Cover for the lithium battery on a robot's back; it must not feed a fire. Heights are from the hip roll axes, depths backward from the waist axis. The battery is 194 mm wide, reaches 208 mm back and stands from 104 to 336 mm. A panel on it, 68 x 28 mm and centred at 300 mm, holds switch and charging socket and must stay reachable; it ends at 220 mm. Four threaded seats face outward, 112 mm from the middle and 126 mm back, at 150 and 290 mm. The cover meets the curved body shell in front and must clear a fixed cover at 87 mm as the trunk turns. It carries an emergency stop on top, within everyone's reach, with a 16 mm thread, a 30 mm head whose top stands 27 mm above the panel, and 34 mm of depth, for panels up to 3.5 mm. A 16 mm power button, 20 mm deep, goes on the right flank. Warm air from 82 W of electronics leaves here. We make 100 a year.

Next to lithium cells I want a self-extinguishing plastic, so this is PC-ABS V0, moulded and painted, with 2.8 mm walls. It is a box 232 mm wide and 222 mm back at its deepest, drawn to the rear with 1° of draft, and its front edge follows the shell with a 0.8 mm gap. The hem is at 90 mm, 3 mm above the fixed cover.

The stop button stands in a trough, 44 mm wide and 14 mm deep, so its base is shielded while the head still rises 13 mm above the pack. The trough opens to the rear, so the main mould forms it. Its floor is 2 mm, within the button's limit.

Only the holes across the draw need side cores: one for the stop button and one for each flank. The flank cores also form a panel sunk by 0.8 mm and the seats for four M4 screws and the power button.

The rear has a window 1 mm clear of the battery's panel, and eleven slots, 4 mm wide, for the air.

CAD program (build123d, mm):

```python
"""Pack cover."""

import math
from dataclasses import dataclass, replace
from build123d import *

X, Y, Z = Vector(1, 0, 0), Vector(0, 1, 0), Vector(0, 0, 1)
PLANES = {"X": Plane.YZ, "Y": Plane.XZ, "Z": Plane.XY}  # sketches are in (y, z), (x, z) and (x, y)
CUT, KEEP = Mode.SUBTRACT, Mode.INTERSECT


def polar(r, angle, centre=(0, 0)):
    return centre[0] + r * math.cos(math.radians(angle)), centre[1] + r * math.sin(math.radians(angle))


def disc(d, x=0, y=0):
    return Face(Wire.make_circle(d / 2, Plane((x, y, 0))))


def joined(bends):
    """A face from arcs (start, middle, end) and the straight lines between them."""
    edges = []
    for (a, m, b), (following, _, _) in zip(bends, bends[1:] + bends[:1]):
        if (a - b).length > 1e-6:
            edges.append(Edge.make_three_point_arc(a, m, b))
        if (following - b).length > 1e-6:
            edges.append(Edge.make_line(b, following))
    return Face(Wire(edges))


def outline(*corners, r=0):
    """A polygon of corners (x, y) or (x, y, radius)."""
    points, bends = [Vector(c[0], c[1]) for c in corners], []
    for k, p in enumerate(points):
        radius = corners[k][2] if len(corners[k]) > 2 else r
        back, on = (points[k - 1] - p).normalized(), (points[(k + 1) % len(points)] - p).normalized()
        half = math.radians(back.get_angle(on)) / 2
        reach = radius / math.tan(half)
        bends.append((p + back * reach, p + (back + on).normalized() * (radius / math.sin(half) - radius) if radius else p, p + on * reach))
    return joined(bends)


def rect(x0, x1, y0, y1, r=0):
    return outline((x0, y0), (x1, y0), (x1, y1), (x0, y1), r=r)


def both(*corners):
    """The corners of a right half, followed by their mirror images."""
    return [*corners, *((-c[0], *c[1:]) for c in corners[::-1] if c[0])]


def belt(*wheels):
    """The outline that runs anticlockwise round circles (x, y, r); a negative r is a hollow."""
    headings, bends = [], []
    for a, b in zip(wheels, wheels[1:] + wheels[:1]):
        span = math.hypot(b[0] - a[0], b[1] - a[1])
        headings.append(math.degrees(math.atan2(b[1] - a[1], b[0] - a[0]) - math.asin((b[2] - a[2]) / span)) - 90)
    for k, (x, y, r) in enumerate(wheels):
        sweep = (headings[k] - headings[k - 1]) % 360 - (360 if r < 0 else 0)
        bends.append(tuple(Vector(*polar(r, headings[k - 1] + sweep * f, (x, y))) for f in (0, 0.5, 1)))
    return joined(bends)


def slot(a, b, width):
    return belt((*a, width / 2), (*b, width / 2))


def pad(axis, start, end, *sketches, mode=Mode.ADD):
    """Extrudes sketches from start to end along "X", "Y", "Z" or a plane's normal."""
    plane, way = PLANES.get(axis, axis) if isinstance(axis, str) else axis, -1 if axis == "Y" else 1
    base = plane.offset(way * start)
    extrude([base * s for s in sketches], amount=abs(end - start), dir=plane.z_dir * math.copysign(1, way * (end - start)), mode=mode)


def pocket(axis, start, end, *sketches):
    pad(axis, start, end, *sketches, mode=CUT)


def facing(origin, z_dir, x_dir=None):
    z_dir = Vector(z_dir)
    return Plane(origin, x_dir or (Y if abs(z_dir.X) > 0.9 else X), z_dir)


METRIC = {2: (0.4, 2.4, 3.8, 4.4, 1.5), 2.5: (0.45, 2.9, 4.5, 5.2, 2), 3: (0.5, 3.4, 5.5, 6.2, 2.5), 4: (0.7, 4.5, 7, 7.8, 3), 5: (0.8, 5.5, 8.5, 9.5, 4), 6: (1, 6.6, 10, 11, 5),
          8: (1.25, 9, 13, 14, 6)}


@dataclass
class Screws:
    """Socket screws whose heads bear on a plane. grip: what they clamp; sunk: depth of their counterbores."""

    m: float
    length: float
    plane: Plane
    spots: list
    grip: float
    sunk: float = 0
    button: bool = False

    def discs(self, d):
        return [disc(d, *spot) for spot in self.spots]

    def moved(self, place):
        return replace(self, plane=Plane(place * self.plane.location))

    def threads(self, depth):
        """The tapped holes that a bought part has for them."""
        ends = [[list((self.plane.location * Pos(*spot, -self.grip - z)).position) for z in (0, depth)] for spot in self.spots]
        return [{"male": False, "d": self.m, "pitch": METRIC[self.m][0], "from": a, "to": b} for a, b in ends]


def slant(a, b, angle):
    """The direction that leans from a toward b."""
    return a * math.cos(math.radians(angle)) + b * math.sin(math.radians(angle))


RAIL_X, RAIL_T, RAIL_Z = 97, 3, 220


def on_x(m, length, x, spots, grip, sunk=0):
    """Screws along X with their heads outward, at places (y, z)."""
    way = math.copysign(1, x)
    return Screws(m, length, facing((x, 0, 0), way * X, Y), [(y, way * z) for y, z in spots], grip, sunk)


PACK_STANDOFF = 12
PACK_SCREWS = [on_x(4, 8, s * (RAIL_X + RAIL_T + PACK_STANDOFF + 1.7), [(126, RAIL_Z - 70), (126, RAIL_Z + 70)], 1.7) for s in (-1, 1)]
BATTERY_PANEL = (-34, 34, 286, 314)  # its main switch and charging socket
STOP_D = 16  # threaded body in the hole
STOP_PANEL = 2  # panel thickness that it is drawn for
BUTTON_D = 16
WALL = 2.8
SEAM = 0.8
DRAFT = 1
SLOPE = math.tan(math.radians(DRAFT))
TRUNK_SKIN = [(88, -143, 88, -129, 142, 10, 108, 0.86, 0.62), (150, -149, 87, -134, 138, 10, 104, 0.86, 0.62), (235, -165, 87, -149, 141, 10, 105, 0.86, 0.6),
              (290, -172, 92, -154, 152, 10, 109, 0.86, 0.55), (335, -168, 106, -143, 166, 10, 115, 0.84, 0.52), (365, -159, 128, -119, 168, 10, 118, 0.82, 0.55),
              (390, -146, 151, -84, 167, 10, 114, 0.8, 0.6), (420, -119, 152, -62, 164, 10, 99, 0.8, 0.6), (445, -82, 147, -42, 158, 8, 72, 0.8, 0.6),
              (458, -49, 139, -25, 149, 5, 44, 0.8, 0.6), (464, -18, 122, -9, 130, 2, 17, 0.8, 0.6)]


def even(rows):
    """Rows at even steps, on curves that pass through the given ones and never overshoot them."""
    steps = [math.hypot(b[0] - a[0], max(abs(b[i] - a[i]) for i in (1, 4, 6))) for a, b in zip(rows, rows[1:])]
    rates = [[(v - u) / h for u, v in zip(a, b)] for a, b, h in zip(rows, rows[1:], steps)]
    slopes = [rates[0], *([2 * p * q / (p + q) if p * q > 0 else 0 for p, q in zip(a, b)] for a, b in zip(rates, rates[1:])), rates[-1]]
    out, count = [], 2 * len(rows)
    for i in range(count):
        s, k = i * sum(steps) / (count - 1), 0
        while k < len(steps) - 1 and s > steps[k]:
            s, k = s - steps[k], k + 1
        t, h = s / steps[k], steps[k]
        out.append([(1 + 2 * t) * (1 - t) ** 2 * a + t * (1 - t) ** 2 * h * p + t * t * (3 - 2 * t) * b + t * t * (t - 1) * h * q
                    for a, b, p, q in zip(rows[k], rows[k + 1], slopes[k], slopes[k + 1])])
    return out


def section(z, front, crease_x, crease_y, half, widest, back, full, flank, shift=0):
    """A crowned front panel between two creases, and one curve round both flanks and the back."""

    def along(poles, t):
        return poles[0] if len(poles) == 1 else along([a + (b - a) * t for a, b in zip(poles, poles[1:])], t)

    side = [Vector(crease_x, crease_y), Vector(half, widest + flank * (crease_y - widest)), Vector(half, widest)]
    rear = [side[-1], Vector(half, widest + full * (back - widest)), Vector(full * half, back), Vector(0, back)]
    points = [along(side, k / 3) for k in range(3)] + [along(rear, k / 4) for k in range(5)]
    points += [Vector(-p.X, p.Y) for p in points[-2::-1]]
    panel = [points[-1], Vector(0, 2 * front - crease_y), points[0]]
    return [[p + Vector(shift, 0, z) for p in run] for run in ([along(panel, k / 2) for k in range(3)], points)]


def skin(rows, wall=0.0, ends=(False, False), at=Plane.XY):
    """The solid through the rows, or with a wall the room in it. ends: whether bottom and top are closed, or by what share of the wall."""
    sections = [section(*row) for row in even(rows)]
    half = max(row[4] for row in rows)
    front, back = min(row[1] for row in rows), max(row[6] for row in rows)
    low, high = rows[0][0], rows[-1][0]
    floor, roof = (wall * (closed or -0.4) for closed in ends)

    def inward(p):
        return Vector(p.X * (1 - wall / half), p.Y - wall * (2 * (p.Y - front) / (back - front) - 1), p.Z + floor - (floor + roof) * (p.Z - low) / (high - low))

    wires = [Wire([Edge.make_spline([inward(p) for p in run], parameters=list(range(len(run)))) for run in s]) for s in sections]
    return Solid.make_loft([at * w for w in wires])


def tapered(plane, length, *sketches, angle=DRAFT, mode=Mode.ADD):
    """Extrudes sketches, widening on the way."""
    extrude([plane * s for s in sketches], amount=abs(length), dir=plane.z_dir * math.copysign(1, length), taper=-angle, mode=mode)


BACK_SKIN = [(*row[:5], -1.6 * row[5], *row[6:]) for row in TRUNK_SKIN]  # the body shell's rear half, widest further forward for its own draft
HEM = TRUNK_SKIN[0][0] + 2  # of the pack
PACK_HALF, PACK_FRONT, PACK_BACK, PACK_TOP = 116, 75, 222, 400
BUTTON_SEAT = facing((1 - PACK_HALF + (150 - PACK_FRONT) * SLOPE, 140, 349), slant(-X, Y, DRAFT), slant(Y, X, DRAFT))  # the power button, on the right flank
STOP_SEAT = facing((0, 158, PACK_TOP - 14), slant(Z, Y, DRAFT))


def pack_block(inset):
    """The pack's solid, or the room in it, with the trough in which the stop button stands."""
    depth, front, low = PACK_BACK - PACK_FRONT, PACK_FRONT - inset, HEM + inset  # clears the fixed cover as the trunk turns
    with BuildPart(mode=Mode.PRIVATE) as block:
        pad("X", -130, 130, outline((front, low), (PACK_BACK - inset, low + depth * SLOPE, 22 - inset), (PACK_BACK - inset, PACK_TOP - 22 - inset, 34 - inset),
                                    (150, PACK_TOP - inset, 80 - inset), (front, PACK_TOP + (150 - PACK_FRONT) * SLOPE - inset)))
        pad("Z", 0, 480, outline(*both((PACK_HALF - inset, PACK_FRONT - 10), (PACK_HALF - inset - (depth + 20) * SLOPE, PACK_BACK + 10))), mode=KEEP)
        fillet([e for f in block.faces() if abs(f.normal_at().X) > 0.9 for e in f.edges() if e.center().Y > PACK_FRONT + 1], 16 - inset)
        floor = -inset * STOP_PANEL / WALL
        tapered(Plane.XZ.offset(inset - 136), -100, rect(-22 - inset, 22 + inset, STOP_SEAT.origin.Z + (22 + inset) * SLOPE + floor, 420, 6 + inset), mode=CUT)
    return block.part


def pack_panel(side):
    """What a side core takes out: the sunk panel, the seats of two screws and that of the power button."""
    with BuildPart(mode=Mode.PRIVATE) as panel:
        pad("X", side * 100, side * 160, outline((116, 118), (192, 118, 14), (192, 350, 18), (124, 366)))
        pocket("Z", 0, 480, outline(*both((PACK_HALF - 0.8, PACK_FRONT - 10), (PACK_HALF - 0.8 - 200 * SLOPE, PACK_FRONT + 190))))
        screws = PACK_SCREWS[side > 0]
        pad(screws.plane, 0, 5, *screws.discs(7.8))
        pad(screws.plane, 0, -5, *screws.discs(4.5))
        if side < 0:
            pad(BUTTON_SEAT, 0, 5, disc(BUTTON_D + 3))
            pad(BUTTON_SEAT, 0, -5, disc(BUTTON_D + 0.2))
    return panel.part


PACK_OUTLETS = [slot((x, 122), (x, 172), 4) for x in range(-60, 61, 12)]
PACK_WINDOW = rect(*(edge + gap for edge, gap in zip(BATTERY_PANEL, (-1, 1, -1, 1))), 4)  # round the battery's panel

with BuildPart() as pack:
    add(pack_block(0))
    add([pack_block(WALL), skin(BACK_SKIN, -SEAM), pack_panel(-1), pack_panel(1)], mode=CUT)
    pocket("Y", PACK_BACK - 5, PACK_BACK, PACK_WINDOW, *PACK_OUTLETS)
    pocket(STOP_SEAT, 1, -4, disc(STOP_D + 0.2))

result = pack.part
```
